Beneath a cargo drone's battery bay, two upper crossbars and two lower cargo rails are held apart and square by lengthwise members. This is one of the outer two. Datum: the line through its two vertical bolts, halfway up.

- Bolts: M6, at y ±150, clamping bars, member and rails in one stack with about 9 kN each.
- Bars and rails: 25 mm wide, across y, centred on the bolts. They touch this part at z +40 and z −40.
- Room: 15 mm outside the bolt line, 90 mm inside it.
- A swinging load pulls the rails sideways with 500 N, shared by three such members.
- Low mass; outdoors.
- 100 a year.

The part is a spacer that must not tilt, so width matters more than strength. A 60 × 80 mm box tube fills the 80 mm gap as bought and stands on a wide foot. Sawn 6061 tube with a 1.5 mm wall needs no welding, and 340 mm of it reaches past both bars.

The bolt line lies 20 mm off the middle. The outer wall is then 10 mm from the bolts, inside the 15 mm allowed, and the rest of the width points inward.

A 9 kN bolt would squash a thin tube. Each bolt hole is therefore 6.6 mm in the bottom wall but 10.5 mm in the top one. A 10 mm sleeve drops in from above, stands on the bottom wall and carries the clamping force.

Five 25 mm holes through the sides, 55 mm apart, save about 20 g.

CAD program (CadQuery, mm):

```python
"""Side beam. Its origin is the middle of the tube; the bolt line lies at x = 20, and +X points outward."""

import cadquery as cq

CLEAR = {3: 3.4, 4: 4.5, 5: 5.5, 6: 6.6, 8: 9.0}
SIDES = (1, -1)
LEG_Y = 150
BEAM, BEAM_WALL, BEAM_R, BEAM_L, BEAM_AT, BAY_BOLT_AT = (60, 80), 1.5, 2, 340, 132, 152
BEAM_HOLE, BEAM_HOLE_PITCH = 25, 55
BAY_SLEEVE = (10, 1.5)
SLEEVE_PLAY = 0.5
BAY_SLEEVE_HOLE = BAY_SLEEVE[0] + SLEEVE_PLAY


def box_tube(size, length, wall, r):
    outer = cq.Workplane("XY").box(size[0], length, size[1]).edges("|Y").fillet(r)
    inner = (
        cq.Workplane("XY")
        .box(size[0] - 2 * wall, length, size[1] - 2 * wall)
        .edges("|Y")
        .fillet(r - wall)
    )
    return outer.cut(inner)


def sleeved_holes(body, places, height, wall):
    """Bolt holes through a box tube, opened in its top wall for a crush sleeve."""
    bolts = cq.Workplane("XY").pushPoints(places).circle(CLEAR[6] / 2).extrude(height, both=True)
    sleeves = (
        cq.Workplane("XY", origin=(0, 0, height / 2))
        .pushPoints(places)
        .circle(BAY_SLEEVE_HOLE / 2)
        .extrude(-2 * wall)
    )
    return body.cut(bolts).cut(sleeves)


BEAM_HOLES = [(k * BEAM_HOLE_PITCH, 0) for k in range(-2, 3)]
bolt_at = BAY_BOLT_AT - BEAM_AT

part = box_tube(BEAM, BEAM_L, BEAM_WALL, BEAM_R)
part = sleeved_holes(part, [(bolt_at, s * LEG_Y) for s in SIDES], BEAM[1], BEAM_WALL)
part = part.cut(
    cq.Workplane("YZ").pushPoints(BEAM_HOLES).circle(BEAM_HOLE / 2).extrude(BEAM[0], both=True)
)

result = part
```
